Please design the shell of the tail drum for a flat-belt conveyor, 100 a year. The belt is 770 mm wide and 2 mm thick, and pulls with up to 925 N in each run.

The drum turns between two side plates 810 mm apart, and fingers must not fit past its ends. Its axis lies 40 mm below the surface on which the belt slides, and the belt must leave the drum level with that surface. A bearing hub goes into each end: its rim is 75.06 mm in diameter and 6 mm long, and its outer face finishes flush with the shell's end. Both hubs must run true with the outside.

The belt has to centre itself; side guides are only a last resort. The hall is dry, and the drum turns at about 23 rpm.

The axis height fixes the diameter at 80 mm. I take S235 tube with a 3 mm wall, sawn and turned to 800 mm, which leaves 5 mm at each side plate.

Both belt runs together load it with 1850 N. Spread along the tube that is 185 N m on a section modulus of 13 470 mm³, or 14 MPa.

To centre the belt, the middle 260 mm is parallel and each end tapers by 0.5 mm in radius. Each end is faced, tapered and bored in one chucking, so the hub's seat is true to the outside.

The seat is 75 mm in diameter and 6 mm deep, with a short lead-in. The hub presses in with 0.06 mm of interference until it meets the step, flush with the end. The wall there is still 2 mm. Zinc plating keeps rust off the belt.

The model, in build123d:

```python
"""Idler tube."""

from build123d import *

THICK = 6
RAIL_IN = 405
DRUM_D = 80
DRUM_HALF = 390
DRUM_WALL = 3
IDLER_HALF = RAIL_IN - 5
CROWN, CROWN_HALF = 0.5, 130  # the drums' middle third is parallel, and each end tapers by so much a side
DRUM_BORING = 1


def outline(plane, points):
    with BuildSketch(plane, mode=Mode.PRIVATE) as sketch:
        Polygon(*points, align=None)
    return sketch.sketch


def turned(profile, mode=Mode.ADD):
    """Revolves (radius, z) points about z."""
    revolve(outline(Plane.XZ, profile), Axis.Z, mode=mode)


def two_ends(upper, lower):
    """A whole profile from two half ones, each counted outward from the middle."""
    return upper + [(r, -z) for r, z in lower[::-1]]


def bored_end(d, half, depth):
    """(radius, z) from a drum tube's face over lead-in, seat and step to its bore."""
    bore = d / 2 - DRUM_WALL
    seat = bore + DRUM_BORING / 2
    return [(seat + 0.5, half), (seat, half - 1), (seat, half - depth), (bore, half - depth)]


IDLER_SEAT = bored_end(DRUM_D, IDLER_HALF, THICK)
DRIVE_CROWN, IDLER_CROWN = ([(DRUM_D / 2, CROWN_HALF), (DRUM_D / 2 - CROWN, half)] for half in (DRUM_HALF, IDLER_HALF))

with BuildPart() as tube:
    turned(two_ends(IDLER_CROWN + IDLER_SEAT, IDLER_CROWN + IDLER_SEAT))

result = tube.part
```
